- Sits between a battery pack and the metal strap that holds it down in a combat robot, and stops the pack rattling.
- Pack top: 186 x 74 mm, flat. Strap: 20 mm wide, running lengthwise over the middle, flat for 186 mm between its bends.
- The gap between pack and strap is 7 mm, but packs vary by 1 mm in height either way.
- A plug stands on the pack, starting 14 mm to one side of the strap's middle.
- The crew lifts strap and pad off together to charge the pack.
- The pack weighs 1.9 kg and is shaken hard in every direction.
- Two are fitted per robot; one robot is built a year.

A gap that may be 6, 7 or 8 mm needs something springy that is always squeezed. I take firm foam 10 mm thick: it is compressed by 3 mm at the nominal gap and still by 2 mm under the lowest pack.

It is 20 mm wide, like the strap, so it stays 4 mm clear of the plug. Its length is 170 mm. That spreads the strap's force over nearly the whole pack and keeps 8 mm away from each bend, where the pad could not lie flat. It is glued to the strap, so the crew handles one item and cannot lose it.

The outline is a plain rectangle with 2 mm corners, cut from sheet by laser. For two pieces a cutting die would be wasted money.

The part in CadQuery (millimetres):

```python
"""Battery pad. Firm foam; its squeeze takes up a pack that is 1 mm higher or lower."""

import cadquery as cq

BATTERY = (186, 74, 54)
BATTERY_PAD_T = 10
BATTERY_STRAP = (20, 2, 14)

result = (
    cq.Workplane("XY")
    .box(BATTERY[0] - 2 * 8, BATTERY_STRAP[0], BATTERY_PAD_T, centered=(True, True, False))
    .edges("|Z")
    .fillet(2)
)
```
